The outer skin and water intake of a rescue boat's jet; 600 a year. z runs forward from its aft end, angles clockwise from starboard seen from astern, in mm.
1. Front: slides over an end plate 145.8 across, z 228 to 248, with M5 radial threads at z 235, at 36, 90, 150, 210, 270 and 330°. The hull's face, 152 across, is at z 250.
2. Inside: a duct casting on four pads, radius 70.5 at z 105 and 70.8 at z 123, with M4 radial threads there at 0, 90, 180 and 270°.
3. Water enters from below between z 142 and 228, through at least 5,000 mm². Openings under 8 wide (ISO 13857).
4. Nothing, 2.75 high screw heads included, lower than 79 under the axis.
5. Carries 205 N thrust and 3.5 N m; salt water, sun, stones.

Glass-filled PBT takes up little water, so it keeps its fit on the plate and pads, and it can't corrode. Moulding forms the whole grille at once.

The sleeve is 152 mm across at the hull and 143 at its aft end, with a 3 mm wall. The taper lets the long core out forward.

Three rows of eleven slots lie in the underside, each about 25 mm long and from 7.2 to just under 8 wide: at least 33 x 24.6 x 7.2 = 5,800 mm². They all point straight down, so the lower mould half forms them, and their bars run with the stream. Under the intake the wall grows to 4.4 mm, to make up for the slots.

Low bosses seat five of the front screws. The lowest has none: 76 + 2.75 mm just clears the 79 mm limit, and a 1.2 mm boss would not. The screw holes, 5.5 and 4.5 mm, are drilled in a jig.

The model, in build123d:

```python
"""Jet sleeve."""

import math
from build123d import *

DOWN = (Align.CENTER, Align.CENTER, Align.MAX)
NECK_Y = 250
RING_SCREW_Y, RING_ANGLES = 235, (36, 90, 150, 210, 270, 330)  # six screws round each sleeve's mouth; the first, at 36 and not 30 degrees, stands off the pattern, so that the sleeve fits one way only
SLEEVE_D, SLEEVE_END_D, SLEEVE_WALL, SLEEVE_COLLAR, SLEEVE_FRONT = 152, 143, 3, 222, NECK_Y - 0.8
VANE_ANGLES, VANE_SCREW_ZS = range(0, 360, 90), (105, 123)
BLISTER_D, BLISTER_H, BLISTER_SLOPE = 11, 1.2, 20  # low bosses under the screws round the mouth
SLOT_FIRST, SLOT_L, SLOT_RIB, SLOT_ROWS, SLOT_W, SLOT_PITCH, SLOTS, SLOT_BELOW = 145, 24.5, 4, 3, 7.1, 11.5, 11, 32  # intake
BELLY, BELLY_FROM, BELLY_TO = 1.4, 136, 229.5  # the wall is so much thicker under the intake


def turned(profile):
    """The half section of a round piece about z, from (radius, z) corners."""
    with BuildSketch(Plane.XZ) as half:
        Polygon(*profile, align=None)
    return half.sketch


def spoke(angle, r, z):
    """A place on a jet's side, with its z pointing out from the axis."""
    return Rot(0, 0, angle) * Pos(r, 0, z) * Rot(0, 90, 0)


def sleeve_radius(z):
    return (SLEEVE_END_D + (SLEEVE_D - SLEEVE_END_D) * min(z / SLEEVE_COLLAR, 1)) / 2


SLEEVE_OUTSIDE = [(SLEEVE_END_D / 2 - 0.6, 0), (sleeve_radius(0.6), 0.6), (SLEEVE_D / 2, SLEEVE_COLLAR), (SLEEVE_D / 2, SLEEVE_FRONT)]
SLEEVE_INSIDE = [(SLEEVE_END_D / 2 - SLEEVE_WALL, 0), (SLEEVE_D / 2 - SLEEVE_WALL, SLEEVE_COLLAR), (SLEEVE_D / 2 - SLEEVE_WALL + 0.2, SLEEVE_FRONT - 3), (SLEEVE_D / 2 - SLEEVE_WALL + 1.2, SLEEVE_FRONT)]
RING_SEATS = [spoke(a, SLEEVE_D / 2 + BLISTER_H * (a != 90), RING_SCREW_Y) for a in RING_ANGLES]  # the lowest has no boss, to stay above the keel


def sleeve_moulding():
    with BuildPart() as sleeve:
        revolve(turned([(0, 0), *SLEEVE_OUTSIDE, (0, SLEEVE_FRONT)]), Axis.Z)
        with BuildPart() as belly:
            r0, r1 = sleeve_radius(BELLY_FROM) - BELLY, SLEEVE_D / 2 - BELLY
            revolve(turned([(0, BELLY_FROM), (r0 - 2 * BELLY, BELLY_FROM), (r0 + 0.1, BELLY_FROM + 8), (r1, BELLY_TO - 2), (r1 - 2 * BELLY, BELLY_TO + 2), (0, BELLY_TO + 2)]), Axis.Z)
        with Locations((0, 2 * BELLY, 0)):
            add(belly.part)
        with Locations(*(at for at, a in zip(RING_SEATS, RING_ANGLES) if a != 90)):
            Cone(BLISTER_D / 2 + 2.8 / math.tan(math.radians(BLISTER_SLOPE)), BLISTER_D / 2, 2.8, align=DOWN)
        revolve(turned([(0, 0), *SLEEVE_INSIDE, (0, SLEEVE_FRONT)]), Axis.Z, mode=Mode.SUBTRACT)
        with BuildSketch(Plane((0, SLOT_BELOW, 0), (-1, 0, 0), (0, 1, 0))):  # intake grille, low in the underside; its bars run with the stream, under 8 apart (ISO 13857)
            with Locations((0, SLOT_FIRST + (SLOT_ROWS * (SLOT_L + SLOT_RIB) - SLOT_RIB) / 2)):
                with GridLocations(SLOT_PITCH, SLOT_L + SLOT_RIB, SLOTS, SLOT_ROWS):
                    Rectangle(SLOT_W, SLOT_L)
        extrude(amount=SLEEVE_D / 2 - SLOT_BELOW + 3, taper=-0.55, mode=Mode.SUBTRACT)
    return sleeve.part


with BuildPart() as sleeve:
    add(sleeve_moulding())
    with Locations(*RING_SEATS):
        Cylinder(5.5 / 2, 12, mode=Mode.SUBTRACT)
    with Locations(*(spoke(a, sleeve_radius(z), z) for a in VANE_ANGLES for z in VANE_SCREW_ZS)):
        Cylinder(4.5 / 2, 12, mode=Mode.SUBTRACT)

result = sleeve.part
```
